Floor plate for a vehicle's equipment bay; 12 a year. Datum: middle line and first bolt row, y forward.

- Rests on frame flanges with M12 threads at x ±417, y 0, 200, 330, 530, 800, 1,130. Sills stand at x ±470.
- Closes the floor under a firewall at y 1,168 to 1,173.
- M8 fixings: four units at y 1,085, x ±30, ±170, ±230, ±370; battery clamp at x -384 and 24, y 773; rubber feet 125 mm each way from (220, 755).
- Units centred at x ±300 connect downward, 108 x 112 mm.
- Tank drain plugs hang at x -155, y 140 and 470.
- 42 mm hoses pass at (358, 965) and (-362, 986), cables at (260, 980).
- M5 cable clips below, x ±186, y -60.

Tanks rest on their own cross feet. Other equipment weighs 100 kg, ahead of y 535, with 3 g jolts.

The equipment bolts down from above, so the plate itself holds the threads: 8 mm of S235 gives M8 screws one diameter of engagement, without loose nuts underneath.

It is 910 x 1,255 mm. That leaves 15 mm to each sill and carries the floor just past the firewall.

The 100 kg, and 35 kg of plate under it, at 3 g span 834 mm between bolt rows and bend the plate by 0.41 kN m. The 640 mm strip ahead of y 535, less a 112 mm window, has 528 x 8² / 6 = 5.6 cm³, so the stress is about 73 MPa. No ribs are needed, and the underside stays free for hoses.

Two windows pass the units' connections. Round holes take grommets for hoses and cables, and two 50 mm holes leave room for the drain plugs. Laser cutting makes the outline and large openings; the threads are drilled and tapped.

The part in FreeCAD (millimetres):

```python
"""Tray. The first bolt row, the brief's y = 0, is at y = 1850 here; the top face is at z = 0."""

import FreeCAD as App
import Part
from FreeCAD import Vector

TRAY_X, TRAY_FROM, TRAY_TO, TRAY_T, TRAY_BOLT_X = 455, 1770, 3025, 8, 417
TANKS_Y = (1950, 2280)
TANK_FOOT_PITCH = 200
TRAY_BOLTS_Y = [y + s * TANK_FOOT_PITCH / 2 for y in TANKS_Y for s in (-1, 1)] + [2650, 2980]
DRAIN_AT = (-155, 40)
TANK_BOSS = (30, 14)
BATTERY = (175, 353, 190)
BATTERIES_AT = (-180, 2623)
CLAMP_T = 5
BOX_AT = (220, 2605)
BOX_FEET = [(0, -125), (0, 125), (-125, 0), (125, 0)]
UNITS_Y = 2935
UNIT_PITCH = 140
POWER_X, _, _, VALVES_X = UNITS_X = (-300, -100, 100, 300)
SUCTION_WAY = (358, 2815)
RETURN_WAY = (-362, 2836)
LEADS_WAY = (260, 2830)
SUCTION_HOLE = 64
RETURN_HOLE = 56
TRAY_HOLE = 44
FRONT_WAY_X = 200
FRONT_CLIP_Y = 1790
CLEAR = {3: 3.4, 5: 5.5, 6: 6.6, 8: 9, 10: 11, 12: 13.5, 14: 15.5, 16: 17.5, 20: 22, 24: 26}  # ISO 273 clearance holes


def rounded_box(width, height, depth, radius, corner):
    """A box with its upright edges rounded."""
    box = Part.makeBox(width, height, depth, corner)
    return box.makeFillet(radius, [e for e in box.Edges if e.BoundBox.ZLength > depth / 2])


def holes(diameter, spots):
    return [Part.makeCylinder(diameter / 2, TRAY_T + 2, Vector(x, y, -TRAY_T - 1)) for x, y in spots]


def window(x, y, width, height, radius):
    return rounded_box(width, height, TRAY_T + 2, radius, Vector(x - width / 2, y - height / 2, -TRAY_T - 1))


CLAMP_X = BATTERY[0] + CLAMP_T + 24
CLAMP_BOLTS = [(BATTERIES_AT[0] + s * CLAMP_X, BATTERIES_AT[1]) for s in (-1, 1)]
UNIT_BOLTS = [(x + s * UNIT_PITCH / 2, UNITS_Y) for x in UNITS_X for s in (-1, 1)]
TRAY_BOLTS = [(s * TRAY_BOLT_X, y) for y in TRAY_BOLTS_Y for s in (-1, 1)]
FEET_AT = [(BOX_AT[0] + x, BOX_AT[1] + y) for x, y in BOX_FEET]
P_CLIP_HX = 14.0  # from the bundle's axis to the screw

tray = rounded_box(2 * TRAY_X, TRAY_TO - TRAY_FROM, TRAY_T, 20, Vector(-TRAY_X, TRAY_FROM, -TRAY_T))

cuts = holes(CLEAR[12], TRAY_BOLTS)
cuts += holes(8, CLAMP_BOLTS + UNIT_BOLTS + FEET_AT)
cuts += holes(5, [(s * (FRONT_WAY_X - P_CLIP_HX), FRONT_CLIP_Y) for s in (-1, 1)])
cuts += holes(SUCTION_HOLE, [SUCTION_WAY])
cuts += holes(RETURN_HOLE, [RETURN_WAY])
cuts += holes(TRAY_HOLE, [LEADS_WAY])
cuts += holes(TANK_BOSS[0] + 20, [(DRAIN_AT[0], y + DRAIN_AT[1]) for y in TANKS_Y])
for x in (POWER_X, VALVES_X):
    cuts.append(window(x, UNITS_Y, 108, 112, 8))  # their cables and hoses leave downward

result = tray.cut(cuts)
Part.show(result)
```
